Cameras on an orchard rover need a screen against sun, twigs and wind on the side away from the trees. Two posts, 40 mm square, stand with their outer end faces 600 mm apart along the rover, each with a slot for M8 nuts down the middle of that face, and end in a top rail whose upper side is 900 above ground; the cameras swing up to 150 mm out from the posts' centre line and, when level, stand between 587 and 900 high, and nothing may stand out past the wheels at 305. Gusts reach 20 m/s, and 20 screens are wanted a year.

The screen has to go round the swinging cameras and stay quiet in the wind with support only at its two ends. A rolled sheet does both: the curve makes the room and stiffens the sheet, so 1.5 mm of 5052 is enough and it weighs about 1.1 kg. A flat-sided box would need ribs against drumming.

The middle is rolled to a radius of 329 mm and stands 220 mm out from the posts' centre line, clear of the cameras and inside the wheels. It is 318 mm high and hangs from the top rail's upper side down to 582 mm, just below the level cameras.

Each end is folded by 26 degrees into a flat, 45 mm wide, that lies on the post's end face. Three M8 screws hold it there. A gust from the trees blows into the hollow side, where the force coefficient is up to 2.3, as for an open half-tube. It presses with up to 2.3 × 240 Pa × 0.19 m² = 105 N, or 18 N a screw, which is little for an M8.

Pale powder coating keeps it cool in the sun.

CAD program (CadQuery, mm):

```python
"""Shield. x points outward from the posts' centre line, y = 0 is midway between the posts, and z = 0 is the top rail's upper side, 900 above ground."""

from math import cos, radians, sin, tan
import cadquery as cq

BAR = 40
DECK_L = 600
PORTAL_Z = 900
SHIELD_T, SHIELD_H, SHIELD_R, SHIELD_FOLD, SHIELD_FLAT, SHIELD_SCREWS_Z = 1.5, 318, 329, 26, 25, (633, 741, 849)
SHIELD_BEND_R = 2
CLEAR = {3: 3.4, 4: 4.5, 5: 5.5, 6: 6.6, 8: 9}

SHIELD_APEX = SHIELD_FLAT + DECK_L / 2 / tan(radians(SHIELD_FOLD))  # where the tangents to the rolled arc meet

half = DECK_L / 2
bend_x = SHIELD_FLAT - SHIELD_BEND_R * tan(radians(SHIELD_FOLD / 2))  # centre of the small bends
roll_x = SHIELD_APEX - SHIELD_R / sin(radians(SHIELD_FOLD))  # centre of the rolled arc


def filled(t):
    """The space within the shield's inner side, grown by t at the flanges, bends and arc."""
    nx, ny = sin(radians(SHIELD_FOLD)), cos(radians(SHIELD_FOLD))
    y = half + t
    bend, roll = SHIELD_BEND_R + t, SHIELD_R + t
    bend_end = (bend_x + bend * nx, half - SHIELD_BEND_R + bend * ny)
    roll_end = (roll_x + roll * nx, roll * ny)
    return (
        cq.Workplane("XY")
        .moveTo(-BAR / 2, y)
        .lineTo(bend_x, y)
        .tangentArcPoint(bend_end, relative=False)
        .lineTo(*roll_end)
        .threePointArc((roll_x + roll, 0), (roll_end[0], -roll_end[1]))
        .lineTo(bend_end[0], -bend_end[1])
        .tangentArcPoint((bend_x, -y), relative=False)
        .lineTo(-BAR / 2, -y)
        .close()
        .extrude(-SHIELD_H)
    )


screws = (
    cq.Workplane("XZ")
    .pushPoints([(0, z - PORTAL_Z) for z in SHIELD_SCREWS_Z])
    .circle(CLEAR[8] / 2)
    .extrude(DECK_L, both=True)
)

result = filled(SHIELD_T).cut(filled(0)).cut(screws)
```
